- Rises on a screw and squeezes a power wire up against a fixed copper bar.
- Datum: the screw's axis and the bar's underside, z = 0; the wire comes from +y.
- The bar is 8.5 mm wide and 2 thick, and passes through the cage along y. An M5 screw stands on it, with its head from z = 19 up.
- The chamber is 13.6 mm across and 10.3 along the wire, z = -12.6 to 17.7.
- Wires up to 9.2 mm thick enter through a throat 9.3 wide, z = -10 to 0. Travel is 10 mm, and no wire may slip in under the raised cage.
- In front, a groove 7.1 mm wide, y = 4 to 8.6, leads down to an 8 x 3 slot in the circuit board, centred on y = 7.3. The board lies at z = -14 to -16, with 13 mm free behind it.
- The screw is tightened to 3.8 N·m and must not work loose.
- 200,000 a year.

A torque of 3.8 N·m on M5, with a friction factor of 0.136 to 0.19, pulls with 3.8 / (k x 0.005) = 4 to 5.6 kN. At 200,000 a year I fold the cage from 2 mm strip in a progressive die.

- **Opening:** 13.3 mm outside less two walls leaves 9.3. Fully open, there is 10.4 mm under the bar.
- **Hardening:** even with the wire's load spread evenly, the 10 mm wide floor sees 5,600 x 9.3 / 12 / 6.67 = 650 MPa. Soft DC01 would yield, so the cage is case-hardened after folding and tapping. The top corners see more, because the screw pushes in the middle and only one lapped end joins each side: up to 5,600 x 9.3 / 8 / 6.67 = 980 MPa. The floor and these two corners remain the points to test.
- **Thread:** the strip's two ends lap over the top, 0.3 mm apart, and both are tapped. Load springs them apart and locks the screw.
- **Apron:** a tongue 6.5 mm wide hangs in front, down through the board's slot. With the cage fully up, it still ends 0.5 mm below the throat's lower edge, so a wire can't go underneath.

The part in CadQuery (millimetres):

```python
"""Terminal cage. Rises on its screw and squeezes the wire against the bar with 4 to 5.6 kN. Both lapped ends are tapped: under load they spring apart and lock the screw. Drawn fully open; z = 0 is the circuit board's front face, 14 below the bar's underside"""

import cadquery as cq

PLAY = 0.3
CAGE_SIZE, CAGE_WALL, CAGE_BEND, CAGE_TRAVEL = (13.3, 10), 2, 1.3, 10      # it opens to 9.3 x 10.4 for a flexible wire of 9.2 or a DIN 46228 ferrule of 8.7
CAGE_LAP, CAGE_SEAT = 0.3, 0.37             # between its two ends; left where its bends meet the bar's edges
BAR_THICK = 2
BAR_TOP = 16
CAGE_WINDOW = (BAR_TOP - BAR_THICK - CAGE_TRAVEL - CAGE_SEAT, BAR_TOP + CAGE_SEAT)
CAGE_ROOF = 2 * CAGE_WALL + CAGE_LAP
APRON_WIDE, APRON_Y, APRON_TIP = 6.5, CAGE_SIZE[1] / 2 + CAGE_BEND + CAGE_WALL / 2, -6.5   # it rises with the cage, and shuts the entry under it
CLAMP_SCREW = 5

r, R = CAGE_BEND, CAGE_BEND + CAGE_WALL     # inside and outside of the bends
outer = CAGE_SIZE[0] / 2
inner = outer - CAGE_WALL
floor, roof = CAGE_WINDOW
bottom, top = floor - CAGE_WALL, roof + CAGE_ROOF
inner_end = inner - 2 * PLAY
outer_end = -(outer - CAGE_WALL / 2)

# The strip, from its inner end round to its outer and back
cage = (
    cq.Workplane("XZ")
    .moveTo(inner_end, roof)
    .lineTo(-inner + r, roof)
    .tangentArcPoint((-r, -r))
    .lineTo(-inner, floor + r)
    .tangentArcPoint((r, -r))
    .lineTo(inner - r, floor)
    .tangentArcPoint((r, r))
    .lineTo(inner, top - CAGE_WALL - r)
    .tangentArcPoint((-r, r))
    .lineTo(outer_end, top - CAGE_WALL)
    .lineTo(outer_end, top)
    .lineTo(outer - R, top)
    .tangentArcPoint((R, -R))
    .lineTo(outer, bottom + R)
    .tangentArcPoint((-R, -R))
    .lineTo(-outer + R, bottom)
    .tangentArcPoint((-R, R))
    .lineTo(-outer, roof + CAGE_WALL - R)
    .tangentArcPoint((R, R))
    .lineTo(inner_end, roof + CAGE_WALL)
    .close()
    .extrude(CAGE_SIZE[1] / 2, both=True)
)

# The apron, from the middle of the cage's floor
back, front = APRON_Y - CAGE_WALL / 2, APRON_Y + CAGE_WALL / 2
apron = (
    cq.Workplane("YZ")
    .moveTo(0, bottom)
    .lineTo(back - r, bottom)
    .tangentArcPoint((r, -r))
    .lineTo(back, APRON_TIP)
    .lineTo(front, APRON_TIP)
    .lineTo(front, floor - R)
    .tangentArcPoint((-R, R))
    .lineTo(0, floor)
    .close()
    .extrude(APRON_WIDE / 2, both=True)
)

result = (
    cage.union(apron)
    .faces(">Z")
    .workplane(origin=(0, 0, 0))
    .hole(CLAMP_SCREW, CAGE_ROOF)
)
```
